This side of a welding positioner's box column carries a tilting arm: 12 kN, 11 kN m of overhung moment and 6,300 N m of peak drive torque. From the tilt axis, the foot lies 1,395 below and the column's top 275 above; front and back plates, 15 thick and 500 apart inside, are welded to its inner face. Two flat bars on edge, 70 deep and 15 thick, are welded to that face 149 either side of the axis and keep it from dishing under the bearing. A bearing seat, 199.9 in diameter with a 278 flange, enters from outside with 14 M12 screws and two M12 guide studs, evenly spaced on a 240 circle. A reducer stands inside, 260 out at −115°, with eight M10 screws on 165 from 22.5°; its bush, 139.9 with a 200 flange, sits 2 off toward −45°. Also needed are an M12 × 1 sensor 224 above the axis, a 10 mm grease nozzle at radius 222 and 65° with an M6 nipple behind, and four M6 guard screws at radius 240 (45°, 135°, 205°, 315°). Angles run anticlockwise from the right-hand horizontal, seen from outside. 24 a year.

Gear centres and bearing squareness matter most here. I make the wall one S355 plate, 25 mm thick and 1,670 high, plasma-cut. The bearing and reducer seats are bored after welding, in one set-up from outside, so the 260 mm between them does not depend on weld shrinkage.

Raw plate is not flat enough to bolt a bearing to. A 282 mm face is sunk 2 mm round the 200 bore outside, and a 202 mm face 2 mm round the 140 bore inside. The two circles do not overlap, so at least 23 mm of plate stays under each flange.

The plate is 550 wide. The front and back plates end 530 apart outside, which leaves a 10 mm ledge each side for the outer fillet welds. The reducer's M10 threads run right through the 23 mm that is left there. The grease hole is reamed from outside and tapped M6 from inside, so the nipple can be reached from within the column.

CAD program (FreeCAD, mm):

```python
"""Column wall."""

import FreeCAD as App
import Part
from FreeCAD import Vector
import math

LEAD_IN = 1
SPOT_DEEP = 2
CLEAR = {5: 5.5, 6: 6.6, 8: 9, 10: 11, 12: 13.5}


def ring(circle, count, start=0, centre=(0, 0)):
    """Places on a pitch circle."""
    turns = [math.radians(start + 360 * k / count) for k in range(count)]
    return [(centre[0] + circle / 2 * math.cos(a), centre[1] + circle / 2 * math.sin(a)) for a in turns]


def polar(radius, angle):
    return ring(2 * radius, 1, angle)[0]


LIFT = 65  # the foot turns this far above the floor
COLUMN_HIGH = 1700
TILT_Z = LIFT + 1425
FOOT_T = 30
FOOT_TOP, COLUMN_TOP = LIFT + FOOT_T, LIFT + COLUMN_HIGH
WALL_WIDE = 550
SEAT_T = 25
SIDE_HIGH = COLUMN_TOP - FOOT_TOP
BIG_BEARING = {"holes": 16, "inner": 240, "screw": 12}
BIG = {"circle": 165, "screw": 10, "bush": 140, "bush_flange": 200}
ECCENTRIC = 2
RING_GEAR = {"module": 5, "teeth": 84}
PINION = {"module": 5, "teeth": 20}
CENTRES = RING_GEAR["module"] * (RING_GEAR["teeth"] + PINION["teeth"]) / 2
TILT_DRIVE_ANGLE = -115
LAND_D = 282
SEAT_BORE = 200
GUARD_POSTS = [polar(240, angle) for angle in (45, 135, 205 + 20 - 20, 315)]
SENSOR_R = 224
SENSOR_D = 12
TILT_SENSORS = [polar(SENSOR_R, 90)]
NOZZLE_D = 12
NOZZLE_GAP = 1
NOZZLE_SPIGOT = 10
NOZZLE_IN = 8
NOZZLE_BORE = 5
NIPPLE_THREAD = 9
TILT_NOZZLE_ANGLE = 65


def tip_diameter(gear):
    return gear["module"] * (gear["teeth"] + 2)


def nozzle_place(gear, angle, centre=(0, 0)):
    return ring(tip_diameter(gear) + 2 * NOZZLE_GAP + NOZZLE_D, 1, angle, centre)[0]


TILT_NIPPLE = nozzle_place(RING_GEAR, TILT_NOZZLE_ANGLE)
UP = Vector(0, 0, 1)
DOWN = Vector(0, 0, -1)


def through(plate, places, d):
    """Holes through the plate."""
    return plate.cut([Part.makeCylinder(d / 2, SEAT_T + 2, Vector(x, y, -1)) for x, y in places])


def blind(plate, place, d, z, depth, way=DOWN):
    """A blind hole from a face at height z."""
    return plate.cut(Part.makeCylinder(d / 2, depth, Vector(*place, z), way))


def reamed(plate, place, d, z, depth):
    """A blind reamed hole, which ends in the drill's point."""
    plate = blind(plate, place, d, z, depth)
    return plate.cut(Part.makeCone(d / 2, 0, 0.3 * d, Vector(*place, z - depth), DOWN))


def seat_bore(plate, place, d, z, way=DOWN):
    """A fitting bore with its lead-in."""
    plate = through(plate, [place], d)
    return plate.cut(Part.makeCone(d / 2 + LEAD_IN, d / 2, LEAD_IN, Vector(*place, z), way))


def reducer_screws(drive, centre=(0, 0), turn=0):
    return ring(drive["circle"], 8, 22.5 + turn, centre)


def inner_screws(bearing):
    return ring(bearing["inner"], bearing["holes"])


def eccentric_way(toward):
    """From the axis of a pinion that lies toward that angle to the axis of its bush: across the line of centres, to the nearest gap between two screws."""
    return 45 * round((toward + 90) / 45)


def bush_centre(centre, toward):
    return ring(2 * ECCENTRIC, 1, eccentric_way(toward), centre)[0]


def drive_seat(plate, drive, centre, toward):
    """Spot face, bore and threads for a reducer and its bush, under the plate."""
    bush = bush_centre(centre, toward)
    plate = blind(plate, bush, drive["bush_flange"] + 2, 0, SPOT_DEEP, UP)
    plate = seat_bore(plate, bush, drive["bush"], SPOT_DEEP, UP)
    return through(plate, reducer_screws(drive, centre), drive["screw"])


def grease_way(plate, place):
    """The nipple's thread under the plate, and the nozzle's seat on top."""
    plate = through(plate, [place], NOZZLE_BORE)
    plate = reamed(plate, place, NOZZLE_SPIGOT, SEAT_T, NOZZLE_IN + 1)
    return blind(plate, place, 6, 0, NIPPLE_THREAD, UP)


def joint_seat(plate, drive_angle, sensors, nipple):
    """Bores and holes of a large joint in the plate, whose outer face is its top."""
    plate = blind(plate, (0, 0), LAND_D, SEAT_T, SPOT_DEEP)
    plate = seat_bore(plate, (0, 0), SEAT_BORE, SEAT_T - SPOT_DEEP)
    plate = through(plate, inner_screws(BIG_BEARING), CLEAR[BIG_BEARING["screw"]])
    plate = through(plate, sensors, SENSOR_D)  # M12 x 1
    plate = drive_seat(plate, BIG, polar(CENTRES, drive_angle), drive_angle)
    return grease_way(plate, nipple)


wall = Part.makeBox(WALL_WIDE, SIDE_HIGH, SEAT_T, Vector(-WALL_WIDE / 2, FOOT_TOP - TILT_Z, 0))
wall = joint_seat(wall, TILT_DRIVE_ANGLE, TILT_SENSORS, TILT_NIPPLE)
wall = through(wall, GUARD_POSTS, CLEAR[6])

result = wall
Part.show(result)
```
